The tail of a hoist rope has to be held flat on the steel end disc of its drum. Two of these hold it, one after the other.

Use the midpoint between the clamp's two M6 threads as the origin, on the disc's face; the threads are 20 mm apart along y. The 6.5 mm wire rope runs along y at x = 8, toward the disc's rim. The dead turns on the drum leave about 0.65 kN of pull in the tail.

A fixed plate stands 18 mm above the disc and the disc turns past it, so nothing may stick up that far, screw heads included. Toward the disc's centre, a washer's edge lies at x = -28. The fitter tightens the screws from the front, through a window, and a changed rope must be clamped again with the same parts. 300 a year.

The clamp must press on the rope and never bottom on the disc, so it stands on two lines: the rope, and a heel on the far side of the screws.

It is a 30 x 36 mm block, laser-cut from 15 mm C45. The 5 mm heel lies at x = -15 to -10. The rest of the underside is relieved by 3 mm. The rope's groove is 6.5 mm wide and 5.5 mm deep, so the rope stands 1 mm proud and is always squeezed.

The heel's middle is 12.5 mm from the screws and the rope 8 mm, so the rope gets 12.5 / 20.5, or 0.6 of their force.

The screw heads sink 6 mm into counterbores and end flush, with 6 mm of steel under them. That leaves 3 mm to the fixed plate once the rope is squeezed by its full 1 mm. Until then the clamp tilts on the heel's outer edge, 23 mm from the rope: over a rope that is still round, the edge toward the rim stands 1 x 30 / 23, or 1.3 mm higher. That leaves 1.7 mm, which still clears.

The model, in build123d:

```python
"""Rope clamp. The heel is at -x."""

from build123d import *

ROPE_D = 6.5
CLAMP_L = 36
CLAMP_W = 30
CLAMP_T = 15
CLAMP_SPAN = 20
CLAMP_ROPE, CLAMP_HEEL, CLAMP_RELIEF, CLAMP_GROOVE, CLAMP_SEAT = 8, 5, 3, ROPE_D - 1, 9  # each clamp stands on its heel and on the rope, which takes 0.6 of the screws' force
UP, DOWN = (Align.CENTER, Align.CENTER, Align.MIN), (Align.CENTER, Align.CENTER, Align.MAX)


def bore(d, deep):
    """A hole down from each current location."""
    Cylinder(d / 2, deep, align=DOWN, mode=Mode.SUBTRACT)


def flat_plate(wide, high, thick, corner, holes=()):
    with BuildPart() as plate:
        with BuildSketch():
            RectangleRounded(wide, high, corner)
        extrude(amount=thick)
        for d, spot in holes:
            with Locations(spot):
                Hole(d / 2)
    return plate.part


CLAMP_HOLES = [(0, s * CLAMP_SPAN / 2) for s in (-1, 1)]

plate = flat_plate(CLAMP_W, CLAMP_L, CLAMP_T, 2)
with BuildPart() as clamp:
    add(plate)
    with Locations((CLAMP_HEEL, 0)):
        Box(CLAMP_W, CLAMP_L, CLAMP_RELIEF, align=UP, mode=Mode.SUBTRACT)
    with Locations((CLAMP_ROPE, 0)):
        Box(ROPE_D, CLAMP_L, CLAMP_GROOVE, align=UP, mode=Mode.SUBTRACT)
    with Locations(*[(x, y, CLAMP_T) for x, y in CLAMP_HOLES]):
        bore(6.6, CLAMP_T)
        bore(11, CLAMP_T - CLAMP_SEAT)

result = clamp.part
```
